A 250 g quadcopter needs a 3.5-inch propeller that turns anticlockwise, seen from above. Learners will hit things with it.

- Mount: a flat motor cap with a 1.48 mm stub, 3.4 mm high, and two M2 screws 5 mm apart.
- Speed 40,000 rpm; the motor gives 0.04 N m at most.
- Thrust at least 3.1 N at rest; the craft must reach 80 km/h.
- The next rotor's axis is 92 mm away and its propeller is of equal size.
- The moulder's least wall is 1 mm.
- Flown from 0 to 40 °C; 10,000 a year.

Ten thousand a year pay for a mould, and polycarbonate is tough enough for knocks. Three blades end at a radius of 44.4 mm, which leaves 3.1 mm to the next disc.

The pitch is 50.8 mm: at 40,000 rpm that is 34 m/s, or 122 km/h, enough above 80 km/h for the blades still to pull. Inboard of about 22 mm I hold the blade angle at 20°. The true helix would make the blade 7.4 mm tall at a radius of 10 mm, against a hub of 4.5 mm.

A blade weighs about 0.4 g with its centre near 21 mm, so it pulls with some 150 N. The root is 2.4 mm thick with 0.5 mm fillets and carries that at about 12 MPa. The sections rise slightly toward the tip, so this pull offsets the bending from thrust.

Outboard the blade stays 1.05 mm thick to suit the mould, and thins only in a 1.8 mm tail and at the very tip. That costs some drag; thrust and torque are to be tested.

Between the stub's bore and each screw hole the hub has only 2.5 - 0.75 - 1.1 = 0.65 mm, and with screws 5 mm apart there is no room for the moulder's 1 mm. So the mould forms the bore alone, and the two 2.2 mm screw holes are drilled afterwards, in a jig that centres on the bore. They are drilled dry, as cutting oil can crack polycarbonate. The model shows the finished propeller, with both holes.

CAD program (CadQuery, mm):

```python
"""Propeller CCW."""

import math
import cadquery as cq

SIDES = (-1, 1)
M2_CLEAR = 2.2
PROP_D, PROP_PITCH, BLADES = 88.9, 50.8, 3
PROP_HUB_D, PROP_HUB_H, PROP_BORE, PROP_SCREW_PITCH, PROP_SCREW_HOLE, DRAFT = 10, 4.5, 1.5, 5, M2_CLEAR, 0.5  # T-mount
ROOT_ANGLE, HUB_ANGLE, ROOT_FILLET = 20, 13, 0.5
BLADE_T, TAIL_L = 1.05, 1.8  # the mould's least wall is 1, so the blade tapers only in a short tail and at its very tip
FOIL_BODY = [(0, 0.4, 0.4), (0.03, 0.63, 0.19), (0.13, 0.86, 0.05), (0.4, 1, 0), (0.7, 1, 0), (1, 0.96, 0)]
FOIL_TAIL = [(0.5, 0.78, 0.07), (1, 0.42, 0.23)]
BLADE = [(3, 3.3, -3.3, 1, 2.4), (5, 3.3, -3.3, 1, 2.4), (7.5, 3.8, -3.9, 1.25, 2), (10, 4.4, -4.7, 1.5, 1.65), (14, 5, -5.3, 1.7, 1.35), (19, 4.9, -5.2, 1.85, 1.2),
         (25, 4.6, -4.6, 2, BLADE_T), (31, 4.1, -3.9, 2.1, BLADE_T), (37, 3.5, -3.3, 2.15, BLADE_T), (41, 2.9, -3, 2.2, BLADE_T), (43.2, 1.9, -2.8, 2.25, BLADE_T),
         (PROP_D / 2 - 0.1, 0.2, -2.7, 2.5, 0.6)]
PROP_SCREWS = [(0, s * PROP_SCREW_PITCH / 2) for s in SIDES]


def blade_slope(radius):
    """The pitch helix, held to the root angle inboard and eased again where the blade enters the hub."""
    return min(PROP_PITCH / (2 * math.pi * radius), math.tan(math.radians(ROOT_ANGLE if radius > PROP_HUB_D / 2 else HUB_ANGLE)))


def blade():
    """One blade along +x that turns anticlockwise: a round nose, a flat face, and a tail that closes from both sides to a thin trailing edge."""
    sections = []
    for radius, lead, trail, height, thick in BLADE:
        body = lead - trail - TAIL_L
        rows = [(s * body, *heights) for s, *heights in FOIL_BODY] + [(body + s * TAIL_L, *heights) for s, *heights in FOIL_TAIL]
        rim = [(-x, back) for x, back, _ in rows[::-1]] + [(x, face) for x, _, face in rows[1:]]
        points = [(lead - abs(x), height + (lead - abs(x)) * blade_slope(radius) + lift * thick) for x, lift in rim]
        along = [math.copysign(math.sqrt(abs(x) / (lead - trail)), x) for x, _ in rim]
        section = cq.Workplane("YZ", origin=(radius, 0, 0)).spline(points, parameters=along).close()
        sections.append(section.val())
    return cq.Workplane(obj=cq.Solid.makeLoft(sections))


prop = cq.Workplane("XY").circle(PROP_HUB_D / 2).extrude(PROP_HUB_H, taper=DRAFT)
one_blade = blade()
for i in range(BLADES):
    prop = prop.union(one_blade.rotate((0, 0, 0), (0, 0, 1), i * 360 / BLADES))

# the blade roots are the only edges that lie wholly between the hub's two ends
roots = cq.selectors.BoxSelector(
    (-PROP_HUB_D, -PROP_HUB_D, 0.1), (PROP_HUB_D, PROP_HUB_D, PROP_HUB_H - 0.1), boundingbox=True
)
prop = prop.edges(roots).fillet(ROOT_FILLET)

result = (
    prop.faces(">Z")
    .workplane(origin=(0, 0, 0))
    .hole(PROP_BORE)
    .pushPoints(PROP_SCREWS)  # drilled after moulding, as the wall to the bore is under the mould's least
    .hole(PROP_SCREW_HOLE)
)
```
